Steel channels clamp each yoke of a transformer core from front and rear. A board fills the 12 mm between yoke and channel web and keeps the core insulated from the frame. One design must fit all four places. Sizes are in mm from the channel's centre.

- The yoke's outermost packet is 90 high. Its axis is 25 above centre at the lower channels and 5 below at the upper ones.
- Clamping puts 8 kN on each corner of the core.
- M16 studs in insulating sleeves of 21 pass at x = ±698, z = ±45, and carry the board.
- Upright steel tie plates, 50 x 8, lie against the web at x = 0 and ±550.
- Silicone pads, 45 across and 10 thick, press beside the yoke's centre joint at x = ±75, z = 10, squeezed to 8.
- At the upper rear, sensor leads rise from below to grommets of 22 in the web, at x = -450, -100 and 450, z = -66.
- Room: 1,600 x 180. Class H heat.
- 1,200 a year.

The core must stay insulated from the frame, so nothing metallic may bridge this gap. Glass-epoxy laminate, ordered in a 180 °C grade, insulates and takes the clamping: 8,000 N on a corner of 90 x 90 is 1 MPa. The board is routed from 12 plate.

At 1,460 x 170 it covers the yoke's packet at both offsets and reaches 32 past the studs. Holes of 21.3 hang it on the sleeves.

Three grooves, 52 wide and 8 deep, take the tie plates flush with the web and leave 4 of laminate between them and the core.

Each pad sits in a 44 seat, 2 deep, which grips it. Above the seat the recess opens to 60, because squeezed silicone must bulge sideways. Its floor is also 4 thick, so the pad is pressed from 10 to 8.

Four notches, 30 wide and 34 deep, let the leads reach their grommets. Only three are needed; the fourth makes the board symmetrical.

The model, in OpenSCAD:

```openscad
// Yoke board. Hangs on the studs' sleeves between yoke and clamp: grooved for the tie plates,
// recessed for two pads over the centre joint, and notched for the probes' leads.
// Drawn lying flat about the channel's centre: y here is the height z of the brief, and z runs from the yoke (0) to the web (12)

$fn = 96;
eps = 0.01;

WEB_Y = 130;
UPPER_Z = 1172;
STUD_X = 698;
STUD_DZ = 45;
SLEEVE_D = 21;
PITCH = 550;
PHASES = [-PITCH, 0, PITCH];
STEPS = [[220, 65], [200, 79], [180, 91], [150, 103], [120, 112], [90, 118]];  // sheet width, half stack
CORE_Y = STEPS[len(STEPS) - 1][1];
TIE_W = 50;
TIE_T = 8;
TIE_Y = WEB_Y - TIE_T;
YOKE_BOARD = [1460, 170, WEB_Y - CORE_Y];
BOARD_GROOVE_W = TIE_W + 2;
BOARD_HOLE_D = SLEEVE_D + 0.3;
YOKE_PAD_D = 45;
YOKE_PAD_X = 75;
YOKE_PAD_Z = 10;
YOKE_PAD_ROOM_D = 60;  // round a pad, for it to bulge into
PAD_SEAT = 2;
PAD_TIGHT = 1;
GROMMET_DX = 100;  // in the rear clamp's web, straight over the probe
GROMMET_Z = 1106;
GROMMET_NOTCH_W = 30;
SIDES = [-1, 1];

module tie_groove() {
    translate([-BOARD_GROOVE_W / 2, -YOKE_BOARD[1] / 2 - eps, TIE_Y - CORE_Y])
        cube([BOARD_GROOVE_W, YOKE_BOARD[1] + 2 * eps, TIE_T + eps]);
}

module stud_hole() {
    translate([0, 0, -eps])
        cylinder(d = BOARD_HOLE_D, h = YOKE_BOARD[2] + 2 * eps);
}

// from the board's top face down
module pad_recess() {
    translate([0, 0, -TIE_T])
        cylinder(d = YOKE_PAD_D - PAD_TIGHT, h = TIE_T + eps);
    translate([0, 0, -(TIE_T - PAD_SEAT)])
        cylinder(d = YOKE_PAD_ROOM_D, h = TIE_T - PAD_SEAT + eps);
}

module lead_notch() {
    translate([0, 0, -eps])
        linear_extrude(YOKE_BOARD[2] + 2 * eps)
            hull()
                for (y = [GROMMET_Z - UPPER_Z, -YOKE_BOARD[1] - GROMMET_Z + UPPER_Z])
                    translate([0, y]) circle(d = GROMMET_NOTCH_W);
}

difference() {
    translate([-YOKE_BOARD[0] / 2, -YOKE_BOARD[1] / 2, 0])
        cube(YOKE_BOARD);

    for (x = PHASES)
        translate([x, 0, 0]) tie_groove();

    for (sx = SIDES, sy = SIDES)
        translate([sx * STUD_X, sy * STUD_DZ, 0]) stud_hole();

    for (s = SIDES)
        translate([s * YOKE_PAD_X, YOKE_PAD_Z, YOKE_BOARD[2]]) pad_recess();

    for (x = [PHASES[0], PHASES[1]])
        translate([x + GROMMET_DX, 0, 0]) lead_notch();
    for (x = [PHASES[1], PHASES[2]])
        translate([x - GROMMET_DX, 0, 0]) lead_notch();
}
```
